A plate washer's needle head is clamped between a rear bar and a front plate by two rods, and slides off them for cleaning. This is the thinner rod. Measure along its axis from the joint between bar and head.

- Bar: from -14 to 0, with an M5 thread right through. The rod stays in it for good.
- Head: from 0 to 100, bore 5.3. It slides over the rod by hand.
- Front plate: from 100 to 104.6, hole 5.5.
- A hand knob with an M5 bush 11 deep seats on the plate at 104.6.
- The knob is tightened with about 1 N m. Liquid pressure adds some 50 N.
- Salt buffer runs over it whenever the head comes off.
- 300 a year.

The rod is stainless 316. 303 turns more easily, but its sulphur lets it pit where salt buffer dries on it in the head's bore; at 300 a year the slower turning costs little. The rod is plain 5 mm bar, 125 long, with M5 threads of 13 at both ends, so it can go in either way round.

It sits 11 deep in the bar, held by thread lock. At the front it ends at 114: 9.4 of thread in the knob, and 1.6 short of the bush's bottom, so the knob clamps the plate and not the rod's end. The front thread starts at 101, 3.6 behind the knob's seat, so the knob never runs out of thread before the seals are squeezed.

The plain middle guides the head with 0.15 all round. Chamfers of 0.6 help the head and the knob to start.

A hand torque of 1 N m pulls with about 1 / (0.2 x 0.005) = 1,000 N. Over the thread's 14.2 mm² that is 70 N/mm², well within the steel.

CAD program (FreeCAD, mm):

```python
"""Tie rod. M5 over 13 at each end. z = 0 is the end in the bar, 11 behind the joint between bar and head."""

import FreeCAD as App
import Part
from FreeCAD import Vector

TIE_D = 5
TIE_L = 125


def turned(profile):
    """A solid of revolution about z through (radius, z) corners."""
    points = [Vector(x, 0, z) for x, z in profile]
    face = Part.Face(Part.makePolygon(points + points[:1]))
    return face.revolve(Vector(0, 0, 0), Vector(0, 0, 1), 360)


r = TIE_D / 2

result = turned([(0, 0), (r - 0.6, 0), (r, 0.6), (r, TIE_L - 0.6), (r - 0.6, TIE_L), (0, TIE_L)])
Part.show(result)
```
